We need the 400 mm turntable plate of a welding positioner, 600 a year. Work is held on it by a chuck, or by M8 bolts and clamps.

Datum: the rotation axis and the top face.

- Spindle, below: 95 mm flange with a 44.95 mm spigot, 6 mm high, and four M8 threads on a 75 mm circle, the first at 30°.
- Chuck, above: 149.85 mm hub with a 100 mm bore, and three M8 screws on a 120 mm circle, the first at 0°. It must be centred.
- A copper current shoe, 25 mm across, rubs on the underside at 85 mm radius and needs an unbroken track.
- Fixed uprights, whose inner faces stand 177 mm to either side of the axis, pass 15 mm below the top face.

The load is up to 200 kg, in the worst case standing near the rim. The top must conduct welding current and will catch spatter.

Conducting faces rule out paint, so the table is bare S235, oiled. It is milled from 15 mm plate to 11.5 mm, which leaves 3.5 mm to the uprights.

A 150 mm recess, 2.5 mm deep, centres the chuck, and a 45 mm bore centres the table on the spindle. Both are cut in the same clamping as the top face, so they run true together. Under the recess 9 mm remains. With 200 kg standing 183 mm out, a strip as wide as the spindle flange would bend to 207 MPa, still under yield.

The four table screws sit in 14 mm counterbores, 8 mm deep. Their heads fall inside the chuck's bore and do not touch its hub.

The shoe sweeps 72.5 to 97.5 mm. The chuck's threads end at 64 mm. Six slots, 9 mm wide for M8, start at 105 mm and run to 170 mm, so the track is unbroken.

The uprights set the outer end of the slots. An M8 bolt head under the table is 5.3 mm high, and the uprights, which start at 177 mm, leave only 3.5 mm. In a slot that ran to 183 mm, the bolt's 16 mm washer would reach 187 mm and strike them. With the slots ending at 170 mm (`SLOT_TO`), the washer reaches 174 mm and passes inside the uprights.

CAD program (FreeCAD, mm):

```python
"""Table."""

import FreeCAD as App
import Part
from FreeCAD import Vector

CLEAR = {3: 3.4, 4: 4.5, 6: 6.6, 8: 9, 10: 11}  # clearance holes by thread
TABLE_T = 11.5
SPINDLE_SPIGOT = 45
TABLE_D, TABLE_PCD, TABLE_SCREW_ANGLE, TABLE_CBORE, TABLE_CHAMFER = 400, 75, 30, 8, 1.5
SLOT_W, SLOT_TO, SLOT_ANGLE = 9, 170, 30  # a bolt's washer at the outer end passes inside the uprights
SLOT_FROM, REGISTER = 105, 2.5  # the chuck's hub is centred in a recess of this depth
CHUCK_HUB = 150
CHUCK_PCD = 120
CBORE = {6: 11, 8: 14}


def polar(shape, count, start=0):
    """Copies of a shape, evenly spaced about the Z axis."""
    return [shape.rotated(Vector(0, 0, 0), Vector(0, 0, 1), start + i * 360 / count) for i in range(count)]


def hole(diameter, depth, x=0):
    """A cylinder from the table's top face down."""
    return Part.makeCylinder(diameter / 2, depth, Vector(x, 0, -depth))


table = hole(TABLE_D, TABLE_T)
table = table.makeChamfer(TABLE_CHAMFER, [e for e in table.Edges if isinstance(e.Curve, Part.Circle)])
table = table.cut(hole(CHUCK_HUB, REGISTER)).cut(hole(SPINDLE_SPIGOT, TABLE_T))

r = SLOT_W / 2
x1, x2 = SLOT_FROM + r, SLOT_TO - r
outline = Part.Wire([
    Part.LineSegment(Vector(x1, -r, 0), Vector(x2, -r, 0)).toShape(),
    Part.Arc(Vector(x2, -r, 0), Vector(SLOT_TO, 0, 0), Vector(x2, r, 0)).toShape(),
    Part.LineSegment(Vector(x2, r, 0), Vector(x1, r, 0)).toShape(),
    Part.Arc(Vector(x1, r, 0), Vector(SLOT_FROM, 0, 0), Vector(x1, -r, 0)).toShape(),
])
slot = Part.Face(outline).extrude(Vector(0, 0, -TABLE_T))
table = table.cut(polar(slot, 6, SLOT_ANGLE))

table = table.cut(polar(hole(CBORE[8], TABLE_CBORE, TABLE_PCD / 2), 4, TABLE_SCREW_ANGLE))
table = table.cut(polar(hole(CLEAR[8], TABLE_T, TABLE_PCD / 2), 4, TABLE_SCREW_ANGLE))
table = table.cut(polar(hole(8, TABLE_T, CHUCK_PCD / 2), 3))  # M8

result = table.removeSplitter()
Part.show(result)
```
